Design the bar that joins the knee and ankle drives of a small walking robot. It fills the 77 mm between two end plates. Each plate has a lug 14.9 mm wide and 23 mm long that reaches into the bar. Measured backward from the bar's centreline, the lugs span −1 to 10 mm, and their M3 screws enter from behind, 7 and 18 mm from each end. A 4 mm lead runs down the back and is held halfway by a clip with an M3 screw. With the knee folded, the bar enters a slot 24 mm wide in the thigh's cover. The knee's peak torque bends it fore and aft with 16 N m. The robot works indoors and falls often. The yearly need is 300.

A bar 22 mm wide and 20 mm deep goes into the thigh's slot with 1 mm on each side. I mill it from 6061-T6 bar, round its long edges by 4 mm, and paint it black, with the pockets, ends and threads masked: the lugs have only 0.05 mm on each side, which a coat of paint would fill.

Each lug lies in a pocket 15 mm wide and 11 mm deep, drawn against the floor by two M3 screws. The pocket is 27.5 mm long, 4.5 mm more than the lug, so the cutter's 4.1 mm corners stay clear of the lug's square end. In that gap the bar carries the bending alone, as a U section with a modulus of about 465 mm³: 16,000 / 465 = 34 MPa, far below yield.

Between the pockets, a channel 3 mm deep and 22 mm long takes the lead and its clip, with a thread for the clip's screw. Above and below it the lead lies on the lugs, which are flush with the bar's back. All this is cut from behind. The front has only its rounded edges and a recess 1 mm deep, and the screw holes stop 1 mm short of it.

CAD program (build123d, mm):

```python
"""Shin."""

from typing import NamedTuple
from build123d import *

SHIN = 137
PITCH = {2: 0.4, 2.5: 0.45, 3: 0.5, 4: 0.7}


class Module(NamedTuple):
    """A planetary servo module. Its front face is z = 0, its output points to +z, its flat sides face y and its sockets x."""

    name: str
    side: float
    length: float
    corner: float  # radius that trims the square's corners
    stand: float  # of the output over the front face
    gear_length: float
    rib: float  # where the barrel ends and the corner ribs begin
    flute: float
    tie: float  # x and y of the four screws through the case
    screw: float
    thread: float
    inset: float  # of the side holes from each end
    across: float  # of the side holes from the middle
    face_hole: tuple
    clock: tuple  # x and y of the pin across the split
    journal: float  # bore of the output bearing
    ring: float  # outside of the ring gear
    tooth: float  # module of the gears
    first_planet: int  # teeth
    pin: float
    rotor: float
    rod: float  # length of the output encoder's rod
    bolt_circle: float
    idler: tuple  # bore, outside and width of the idler bearing
    ratio: int
    rated: float
    peak: float
    speed: float


LEG = Module("Leg", 50, 45, 33, 2.5, 19.5, 16.8, 3.2, 19.5, 3, 6, 6.5, 14.5, (21.5, 14), (13.5, -22), 30, 43, 0.6, 24, 4, 44, 35, 23, (10, 15, 4), 36, 4, 16, 360)
SHIN_PLATE, SHIN_W, SHIN_FRONT, SHIN_BACK, SHIN_WEB = 5, 22, -10, 10, -1
SHIN_LENGTH = SHIN - LEG.side - 2 * SHIN_PLATE
LUG_W, LUG_H, LUG_HOLES, SHIN_WAIST = 15, 23, (7, 18), 7
DOWN = (Align.CENTER, Align.CENTER, Align.MAX)
X = Vector(1, 0, 0)
Y = Vector(0, 1, 0)
CUT = Mode.SUBTRACT
CHAIN_LEAD, SERVO_LEAD = 4, 3  # a twisted pair and two fine-stranded cores, of AWG 18 and of AWG 20
CLIP_SIZES = {CHAIN_LEAD: (3, 6.5), SERVO_LEAD: (2.5, 5.5)}  # the screw, and its distance from the lead


def frame(origin, z, x=None):
    """A place with its z axis, and its x axis if that matters."""
    return Location(Plane(origin=origin, x_dir=x, z_dir=z))


def block(x0, x1, y0, y1, z0, z1, mode=Mode.ADD):
    with Locations(((x0 + x1) / 2, (y0 + y1) / 2, (z0 + z1) / 2)):
        Box(abs(x1 - x0), abs(y1 - y0), abs(z1 - z0), mode=mode)


def drilled(places, d, depth):
    with Locations(*places):
        Cylinder(d / 2, depth, align=DOWN, mode=CUT)


def tapped(places, d, depth):
    """Blind threads, with the tap drill's run-out under them."""
    drilled(places, d, depth)
    drilled(places, d - PITCH[d], depth + 2 * PITCH[d])


def prism(outline, plane, start, end, mode=Mode.ADD):
    """An outline in a plane, extruded from start to end along the plane's normal."""
    extrude(plane.offset(start) * outline, end - start, dir=plane.z_dir, mode=mode)


def oblong(w, h, r, x=0, y=0):
    with BuildSketch() as outline:
        with Locations((x, y)):
            RectangleRounded(w, h, r)
    return outline.sketch


def shin_clip():
    return frame((CLIP_SIZES[CHAIN_LEAD][1] / 2 + 0.2, SHIN_WAIST, 0), Y, -X)


with BuildPart() as part:
    prism(oblong(SHIN_W, SHIN_BACK - SHIN_FRONT, 4, y=(SHIN_BACK + SHIN_FRONT) / 2), Plane.XY, -SHIN_LENGTH / 2, SHIN_LENGTH / 2)
    block(-LUG_W / 2, LUG_W / 2, SHIN_WAIST, SHIN_BACK, -SHIN_LENGTH, SHIN_LENGTH, CUT)
    for s in (-1, 1):
        prism(oblong(LUG_W, 2 * (LUG_H + 4.5), 4.1, y=s * SHIN_LENGTH / 2), Plane.XZ, -SHIN_BACK, -SHIN_WEB, CUT)
    tapped([shin_clip()], 3, 5)
    prism(oblong(13, SHIN_LENGTH - 4, 5), Plane.XZ, -SHIN_FRONT - 1, -SHIN_FRONT, CUT)
    tapped([frame((0, SHIN_WEB, s * (SHIN_LENGTH / 2 - z)), Y) for s in (-1, 1) for z in LUG_HOLES], 3, 6)

result = part.part
```
